A toothed belt turns the index table of a wafer grinder. This plate holds the belt's gearbox on a shelf of the iron base and lets the belt be tensioned. Datum: gearbox axis, z 0 on the shelf, y along the belt toward the table.
- Shelf: two machined pads, 46 mm wide and 120 mm long, centred on x ±90, with M10 threads at x ±90, y ±40.
- Gearbox: hangs below. Its 90 mm square flange bears at z 0, with a pilot 80 mm across and 10 mm high and four M6 clearance holes on a 100 mm circle, at 45°.
- Pulley: 67 mm across, underside at z 14.
- A light bracket stands on top, with M6 screws at x ±16, y 51.
- The gearbox must shift 8 mm each way along y.
- Peak load: 130 N m from the gearbox, 4250 N of belt pull.
- Dry, inside the base.
- 120 a year.

The gearbox has to sit square to the shelf and still slide, so I use one flat plate, 220 x 120 mm, with four slots along the belt. They are 11 mm wide for M10 and 16 mm between end centres, which gives the 8 mm each way. The peak pull alone asks 4250 / 4, about 1060 N, of each screw, held by friction.

The plate is 12 mm thick. That takes in the 10 mm pilot, gives the M6 screws a thread of twice their diameter, and leaves 2 mm under the pulley. The gearbox's four screws each see 130 / (4 x 0.05) = 650 N from its torque.

It is C45 steel, cut by laser, tapped and blackened. The gearbox's seat is bored on the mill, to 80.05 mm, because a laser-cut edge would not centre the pilot within 0.05 mm. The six holes for the M6 threads are drilled there too, to 5 mm: the laser hardens the edge of C45, which breaks taps, and so small a hole comes out rough in 12 mm plate. The two threads for the bracket lie outside that bore, on the table's side.

The model, in build123d:

```python
"""Drive plate."""

import math
from build123d import *

SLIP = 0.05  # play of a pilot
CLEAR = {3: 3.4, 4: 4.5, 5: 5.5, 6: 6.6, 8: 9, 10: 11, 12: 13.5, 16: 17.5}  # clearance holes
DRIVE_PLATE = (220, 120, 12)
DRIVE_SCREWS = (180, 80)
REDUCER_PILOT = 80
REDUCER_PCD = 100
TORQUE_ARM_SCREWS = ((-16, 16), 51)
BELT_TAKE_UP = 16
ADD, CUT = Mode.ADD, Mode.SUBTRACT
DOWN = (0, 0, -1)
ON_BASE = (Align.CENTER, Align.CENTER, Align.MIN)


def span(size, middle=0):
    return (middle - size / 2, middle + size / 2)


def length(limits):
    return abs(limits[1] - limits[0])


def polar(radius, angle, centre=(0, 0)):
    return (centre[0] + radius * math.cos(math.radians(angle)), centre[1] + radius * math.sin(math.radians(angle)))


def circle(pcd, count, z, start=0, centre=(0, 0)):
    """Points on a bolt circle."""
    return [(*polar(pcd / 2, start + 360 * k / count, centre), z) for k in range(count)]


def grid(xs, ys, zs):
    """Every point of the given rows; a single number is one row."""
    xs, ys, zs = (v if isinstance(v, (tuple, list)) else (v,) for v in (xs, ys, zs))
    return [(x, y, z) for x in xs for y in ys for z in zs]


def facing(at, way):
    return Location(Plane(origin=at, z_dir=way))


def slab(corners, limits, r=0, plane=Plane.XY, mode=ADD):
    """An outline with corners of radius r, extruded between two levels of a plane."""
    with BuildSketch(plane.offset(min(limits))) as outline:
        Polygon(*corners, align=None)
        if r:
            fillet(outline.vertices(), r)
    extrude(outline.sketch, length(limits), dir=plane.z_dir, mode=mode)


def plate(xs, ys, limits, r, plane=Plane.XY, mode=ADD):
    slab(box_corners(xs, ys), limits, r, plane, mode)


def disc(d, zs, mode=ADD, at=((0, 0),)):
    with Locations(*[(p[0], p[1], min(zs)) for p in at]):
        Cylinder(d / 2, length(zs), align=ON_BASE, mode=mode)


def drill(d, depth, places, along=DOWN, mode=CUT):
    with Locations(*[facing(p, along) for p in places]):
        Cylinder(d / 2, depth, align=ON_BASE, mode=mode)


def box_corners(us, vs):
    return [(us[0], vs[0]), (us[1], vs[0]), (us[1], vs[1]), (us[0], vs[1])]


w, d, t = DRIVE_PLATE
with BuildPart() as part:
    plate(span(w), span(d), (0, t), 5)
    disc(REDUCER_PILOT + SLIP, (0, t), CUT)
    drill(6, t, circle(REDUCER_PCD, 4, t, 45) + grid(*TORQUE_ARM_SCREWS, t))
    with BuildSketch():  # slots to tension the belt
        with GridLocations(*DRIVE_SCREWS, 2, 2):
            SlotCenterToCenter(BELT_TAKE_UP, CLEAR[10], rotation=90)
    extrude(amount=t, mode=CUT)

result = part.part
```
